A clear hood keeps solvent vapour over a stainer's baths and is lifted at its front with about 5 N; this part closes its right side. With x from the machine's rear and z from the bench, in mm, the hood is a bent 4 mm acrylic sheet whose outside runs through (574, 283.5), (574, 375), (525, 510), (189, 510) and (167, 441), with outer radii of 304, 40 and 40 at the bends. Below, a chassis wall's top edge falls from (172, 417) to (512, 278) and runs level to x = 566, and the fascia's rounded crest stands at z = 282, x = 568; beyond the wall a console's side rises higher than the wall, 2.5 mm outside the hood's right edge, with its top edge rounded by 12 mm and falling to the fascia's height at the front; a fan draws air inward, so gaps of a few millimetres are allowed, while the moving arm stays 18 mm from the hood's right edge, and 400 hoods are built a year.

A hood with round corners on all sides would need a large forming mould, which 400 a year don't pay for. So the end is a flat plate, laser cut and cemented into the bent sheet. Between the two it is annealed at about 80 °C, because the laser leaves stress in the edge, which would craze under the cement. It is 4 mm acrylic like the sheet: the two bond with solvent cement and grow alike when warm.

The outline follows the inside of the sheet, so the plate's edge is cemented along the front, the top and the rear. There it also holds the sheet to its shape when the hood is lifted by the front. Lying inside the sheet's edge, it still leaves 14 mm to the arm.

The lower edge runs straight from (172, 421) to (510, 282), 3 to 4 mm above the wall's edge, then level to x = 561, and rises to z = 286 at x = 565, from where it is level to the front. At z = 286 it clears the fascia's crest by 4 mm and stays above the sheet's own lower edge. An edge that ran level at that height from x = 500 would be simpler, but would stand 8 mm above the wall's level end. There the console's side, 2.5 mm from the plate, would keep the gap to 3 mm as far as x = 550; from there to the fascia the console's rounded edge falls away and the gap would open to about 6 mm, more than the few that are allowed. The lower edge at z = 282 leaves about 4 mm there, and as much to the fascia. The inside corner at x = 565 has a radius of 3 mm, because acrylic cracks from sharp ones. The inward air has to keep vapour from leaving through these gaps.

The part in build123d (millimetres):

```python
"""Hood right end."""

from build123d import *

HOOD_T = 4
HEIGHT = 510
HINGE = (164, 437)
HOOD_LEAN = 18
HOOD_Y = (30.5, 954.5)
LEAF_T = 1.5
HOOD = [(574, 283.5), (574, 375, 300), (525, HEIGHT, 36), (189.3, HEIGHT, 36)]
HOOD_CUT = [(172, 421), (202, 408), (223, 471, 10), (419, 471, 10), (549, 412, 5), (562, 351, 5), (542, 286)]
X, Y, Z = Vector(1, 0, 0), Vector(0, 1, 0), Vector(0, 0, 1)
VIEWS = {"x": (Plane.YZ, X), "y": (Plane.XZ, Y), "z": (Plane.XY, Z)}


def on(place, *point):
    return (place * Pos(*point)).position


def side(corner, y):
    return Vector(corner[0], y, corner[1])


hood_wall = Location(side(HINGE, 0), (0, HOOD_LEAN, 0))


def outline(corners):
    with BuildSketch(mode=Mode.PRIVATE) as sketch:
        Polygon(*[c[:2] for c in corners], align=None)
        for c in corners:
            if len(c) > 2:
                fillet(sketch.vertices().sort_by_distance((*c[:2], 0))[0], c[2])
    return sketch.face()


def beside(corners, by):
    """The corners of a line to the left of the given one, by one distance or by one for each edge."""
    points = [complex(*c[:2]) for c in corners]
    ways = [(b - a) / abs(b - a) for a, b in zip(points, points[1:])]
    by = by if isinstance(by, list) else [by] * len(ways)
    mitres = [(s * b - t * a) / (b / a).imag for a, b, s, t in zip(ways, ways[1:], by, by[1:])]
    moved = [p + m for p, m in zip(points, [1j * ways[0] * by[0], *mitres, 1j * ways[-1] * by[-1]])]
    return [(p.real, p.imag) for p in moved]


def folded(corners, t):
    """The section of a sheet to the left of the corners; inside radii are t unless given."""
    near, far = list(corners), beside(corners, t)
    for k in range(1, len(corners) - 1):
        a, b, c = (complex(*p[:2]) for p in corners[k - 1:k + 2])
        r, left = (*corners[k], t)[2], ((c - b) / (b - a)).imag > 0
        near[k], far[k] = (*near[k][:2], r + t * left), (*far[k], r + t * (not left))
    return near + far[::-1]


def prism(view, corners, start, end, mode=Mode.ADD, place=Location()):
    plane, way = VIEWS[view]
    extrude(place * Pos(way * start) * plane.location * outline(corners), end - start, on(place, *way) - place.position, mode=mode)


def flat(place, x, z):
    """A point of a slanted place, as a corner in side view."""
    point = on(place, x, 0, z)
    return point.X, point.Z


def hood_line():
    return [*HOOD[:3], (*flat(hood_wall, LEAF_T, 77.2), HOOD[3][2]), flat(hood_wall, LEAF_T, 5)]


lower_edge = [HOOD_CUT[0], (510, 282), (561, 282), (565, 286, 3)]  # follows the wall, then steps over the fascia's crest
y = HOOD_Y[1] - HOOD_T

inside = folded(hood_line(), HOOD_T)[:4:-1]
with BuildPart() as piece:
    prism("y", [(inside[0][0], lower_edge[-1][1]), *inside[1:], *lower_edge], y, y + HOOD_T)

result = piece.part
```
